This collar joins two nitrogen barrels and carries four nozzles; five are needed a year. From its centre, x along the body: the barrels' 60 mm faces stand at x=±14.5, each with a 55 mm locating bore, then M54x1.5 from 8 to 18.5 mm deep. A bulkhead (M42x1, 46 mm land, 36 mm gas recess) seats at x=-16; a 20 mm nozzle insert fills x=8 to 16; four M5x0.5 feed pipes enter at x=16, y and z ±10.5. On ±y, 8x10x8 bushes start 7.2 mm out, then 8x1.5 O-rings, and 22 mm flanges from 18.3, on wave springs 0.8 mm high; 3 mm stop pins stand at x=9.5. On ±z, 14 mm balls centred at 17 have 5 mm trunnions, 21 mm overall, 42° off x (from +x towards -y on top, towards +y below), over 12x1.5 O-rings. Ball caps (M3 at y=±15, two 2 mm dowels, at x, y = 9, 17 and -9, -17 on top, 9, -17 and -9, 17 below) and covers (inside y=±22, M3 at x=±5, z=±14) screw on. The tank side holds 60 bar and pulls with 14 kN, and the other barrel must bear as much; the tank is proved under water at 100 bar, which pulls with 24 kN.

Nearly every neighbour is round about one of three axes, so I turn the collar from 304 bar and then mill its waist and seats. Both spigots have a 54.9 mm pilot, an O-ring groove and a thread. The weakest ring, between the 51.75 mm relief and the 46 mm hollow, sees 14 kN / 441 mm² = 32 MPa in use, and at most 24 kN / 441 mm² = 54 MPa in the water test; 304 yields at about 190 MPa.

The waist is 24 mm long and 44 by 34 mm, so that covers and ball caps get flat faces. Gas crosses in four straight 3.3 mm drillings on the diagonals, in line with the feed pipes. They miss the bush holes by 3.8 mm and the ball cap screws' holes by 1.6 mm. A 13 mm exhaust chamber in the middle meets all four nozzle seats. Each ball seat is 4.15 mm deep, which squeezes its O-ring by an eighth. Bush, pin and dowel holes are sized for a press fit, and a 20° lead-in protects the bulkhead's O-ring.

The model, in build123d:

```python
"""Collar."""

from collections import namedtuple
from build123d import *

Thread = namedtuple("Thread", "d pitch angle", defaults=[60])
Groove = namedtuple("Groove", "d z width")  # diameter of its floor, lower flank, width
Cord = namedtuple("Cord", "bore cord")  # an O-ring
Wave = namedtuple("Wave", "inside outside t high")
SLIP = 0.1  # large pilots
GAP = 0.2  # between faces that must not bear
EDGE = 0.3
SMALL_EDGE = 0.2
SEAL_LEAD_L, SEAL_LEAD_D = 1.8, 1.3  # 20 degree lead-in for a 2 mm O-ring: length and change of diameter, ISO 3601-2
REAMING, REAM_ROOM = 0.2, 0.6  # a reamed hole is drilled so much smaller and deeper
COLLAR_THREAD = Thread(54, 1.5)
BULKHEAD_THREAD = Thread(42, 1)
FEED_THREAD = Thread(5, 0.5)  # feed pipes
M3 = Thread(3, 0.5)
COARSE_RUN_OUT = 3
RUN_OUT = 2
COLLAR_SEAL = Cord(51, 2)
STRETCH = 1  # of the collar's and the bulkhead's O-rings on their grooves
BALL_SEAL = Cord(12, 1.5)
WIDE_GROOVE = 2.65
SWIVEL_SPRING = Wave(10, 12.6, 0.2, 0.8)
M3_TAPPED = 5.2
PIN_D = 3
DOWEL_D = 2
BARREL_D = 60
SEAL_D = 55
SPIGOT_L, LAND_L, LAND_SEAL_Z = 18.5, 6.5, 2  # the collar's spigots, from its rims
COLLAR_L, WAIST_L = 29, 24
CORE_Y, CORE_Z = 22, 17  # half sizes of the waist under the covers
HOLLOW_D, FLOOR_X = 46, 16  # hollow of the spigots
EXHAUST_D, EXHAUST_X = 13, 8  # exhaust chamber
PRIMARY_D = 20  # seat of the primary nozzle
FEED_OFFSET, FEED_HOLE, FEED_TAPPED = 10.5, 3.3, 7  # four drillings between the nozzles
SLOT_ANGLE = 48
GATE_SCREW_X, GATE_SCREW_Z = 5, 14
FLANGE_D = 22
FLANGE_T = 2.7
THRUST_T = 1
JOURNAL_D = 8
BUSH_D = 10
BUSH_L = 8
GLAND_D, GLAND_L = 10.5, 2.3  # the O-ring's seat, outboard of the bush
PIN_R = 9.5
PIN_IN = 5.5
TRUNNION_D = 5
TRUNNION_END = 10.5
BALL_SEAT_DEPTH = 4.15  # squeezes the greased O-ring by an eighth, so that a fingertip tilts the nozzle
BALL_SCREW_Y = 15
DOWEL_X, DOWEL_Y, DOWEL_IN = 9, 17, 4  # two dowels keep the halves of the trunnion seats in line
BULKHEAD_LAND_Z = 8
DISTRIBUTOR_D = 36
RIM_X = COLLAR_L / 2
SPIGOT_X = RIM_X + SPIGOT_L
FLANGE_Y = CORE_Y - THRUST_T - FLANGE_T
POCKET_Y = FLANGE_Y - SWIVEL_SPRING.high
GLAND_Y = POCKET_Y - GLAND_L
BUSH_Y = GLAND_Y - BUSH_L
FEED_SPOTS = [(a * FEED_OFFSET, b * FEED_OFFSET) for a, b in ((1, 1), (-1, 1), (-1, -1), (1, -1))]
GATE_SCREWS = [(a * GATE_SCREW_X, b * GATE_SCREW_Z) for b in (1, -1) for a in (1, -1)]
DOWELS = [(a * DOWEL_X, a * DOWEL_Y) for a in (1, -1)]


def core(thread):
    """The tap drill of a thread."""
    return round(thread.d - thread.pitch, 1)


def half_section(outside, inside=None, plane=Plane.XZ):
    """Half the section of a turned piece. Corners are (diameter, z) or (diameter, z, chamfer), in rising order."""
    corners = outside + (inside or [(0, outside[0][1]), (0, outside[-1][1])])[::-1]
    with BuildSketch(plane) as section:
        Polygon(*[(d / 2, z) for d, z, *_ in corners], align=None)
        for d, z, *edge in corners:
            if edge:
                chamfer(section.vertices().sort_by_distance((d / 2, z, 0))[0], edge[0])
    return section.sketch


def groove_section(groove, mouth, plane=Plane.XZ):
    """Half the section of a groove, from its floor to the diameter mouth."""
    with BuildSketch(plane) as section:
        with Locations(((groove.d + mouth) / 4, groove.z + groove.width / 2)):
            Rectangle(abs(groove.d - mouth) / 2, groove.width)
    return section.sketch


def tip(thread, z):
    """The chamfered corner at which a male thread starts."""
    return thread.d, z, round(thread.pitch * 2 / 3, 1)


def relief(thread, z, width):
    """The run-out groove of a male thread."""
    return Groove(thread.d - 1.5 * thread.pitch, z, width)


def tapped_hole(thread, depth):
    """A blind tapped hole, drilled three pitches deeper than its thread."""
    Hole(thread.d / 2, depth)
    Hole(core(thread) / 2, depth + 3 * thread.pitch)


ALONG_X = Plane(origin=(0, 0, 0), x_dir=(0, 1, 0), z_dir=(0, 0, -1))  # section plane of what is turned about x
COLLAR_END = [(BARREL_D, RIM_X, EDGE), (SEAL_D - SLIP, RIM_X), (SEAL_D - SLIP, RIM_X + LAND_L - 0.5),
              (COLLAR_THREAD.d, RIM_X + LAND_L), tip(COLLAR_THREAD, SPIGOT_X)]
COLLAR_OUTSIDE = [(d, -x, *edge) for d, x, *edge in COLLAR_END[::-1]] + COLLAR_END
BULKHEAD_UNDERCUT = Groove(BULKHEAD_THREAD.d + EDGE, -FLOOR_X - RUN_OUT, RUN_OUT)
BULKHEAD_THREAD_X = -FLOOR_X - BULKHEAD_LAND_Z + 0.5
COLLAR_TANK_SIDE = [(HOLLOW_D + SEAL_LEAD_D, -SPIGOT_X), (HOLLOW_D, SEAL_LEAD_L - SPIGOT_X), (HOLLOW_D, BULKHEAD_THREAD_X),
                    (BULKHEAD_THREAD.d, BULKHEAD_THREAD_X, SMALL_EDGE), (BULKHEAD_THREAD.d, -FLOOR_X), (0, -FLOOR_X)]
COLLAR_HOT_SIDE = [(0, -EXHAUST_X), (EXHAUST_D, -EXHAUST_X), (EXHAUST_D, EXHAUST_X), (PRIMARY_D, EXHAUST_X),
                   (PRIMARY_D, FLOOR_X, EDGE), (HOLLOW_D, FLOOR_X), (HOLLOW_D, SPIGOT_X, EDGE)]
COLLAR_GROOVES = [Groove(COLLAR_SEAL.bore + STRETCH, RIM_X + LAND_SEAL_Z, WIDE_GROOVE), relief(COLLAR_THREAD, RIM_X + LAND_L, COARSE_RUN_OUT)]
COLLAR_GROOVES += [Groove(d, -x - width, width) for d, x, width in COLLAR_GROOVES]
POCKET_D = FLANGE_D + 2 * GAP
SEAT_HALF_L = TRUNNION_END - EDGE
BALL_SEAT_D = BALL_SEAL.bore + 2 * BALL_SEAL.cord


def trunnion_seat():
    """Half the section of the seat in which a ball's two trunnions lie; it runs along y."""
    with BuildSketch() as seat:
        SlotCenterToCenter(2 * SEAT_HALF_L, TRUNNION_D, rotation=90)
        split(bisect_by=Plane.YZ)
    return seat.sketch


with BuildPart() as collar:
    revolve(half_section(COLLAR_OUTSIDE, COLLAR_TANK_SIDE + COLLAR_HOT_SIDE, ALONG_X), Axis.X)
    for groove in COLLAR_GROOVES:
        revolve(groove_section(groove, BARREL_D, ALONG_X), Axis.X, mode=Mode.SUBTRACT)
    revolve(groove_section(BULKHEAD_UNDERCUT, DISTRIBUTOR_D, ALONG_X), Axis.X, mode=Mode.SUBTRACT)
    with BuildSketch(Plane.YZ):  # the waist that the covers straddle
        Circle(BARREL_D)
        Rectangle(2 * CORE_Y, 2 * CORE_Z, mode=Mode.SUBTRACT)
    extrude(amount=WAIST_L / 2, both=True, mode=Mode.SUBTRACT)
    with Locations(Plane.YZ.offset(FLOOR_X)), Locations(*FEED_SPOTS):
        Hole(FEED_HOLE / 2, 2 * FLOOR_X)
        tapped_hole(FEED_THREAD, FEED_TAPPED)
    for turn in (-90, 90):  # swivel seats
        side = Plane(Rot(turn, 0, 0))
        with Locations(side.offset(CORE_Y)):
            Hole(POCKET_D / 2, CORE_Y - POCKET_Y)
            Hole(BUSH_D / 2, CORE_Y - BUSH_Y)
            Hole(JOURNAL_D / 2 + GAP, CORE_Y)
            with Locations(*GATE_SCREWS):
                tapped_hole(M3, M3_TAPPED)
        with Locations(side.offset(GLAND_Y)):
            CounterSinkHole(BUSH_D / 2, BUSH_D / 2 + SMALL_EDGE, EDGE, 90)
        with Locations(side.offset(POCKET_Y)):
            CounterSinkHole(GLAND_D / 2, GLAND_D / 2 + SMALL_EDGE, GLAND_L, 90)
            with Locations((PIN_R, 0)):
                Hole(PIN_D / 2, PIN_IN)
                Hole((PIN_D - REAMING) / 2, PIN_IN + REAM_ROOM)
    for turn in (0, 180):  # ball seats
        top = Plane(Rot(turn, 0, 0)).offset(CORE_Z)
        with Locations(top):
            Hole(BALL_SEAT_D / 2, BALL_SEAT_DEPTH)
            Hole(BALL_SEAL.bore / 2, CORE_Z)
            with Locations((0, BALL_SCREW_Y), (0, -BALL_SCREW_Y)):
                tapped_hole(M3, M3_TAPPED)
            with Locations(*DOWELS):
                CounterSinkHole(DOWEL_D / 2, DOWEL_D / 2 + EDGE, DOWEL_IN, 90)
                Hole((DOWEL_D - REAMING) / 2, DOWEL_IN + REAM_ROOM)
        seat = Plane(top.location * Rot(0, 0, SLOT_ANGLE))
        revolve(seat * trunnion_seat(), Axis(seat.origin, seat.y_dir), mode=Mode.SUBTRACT)

result = collar.part
```
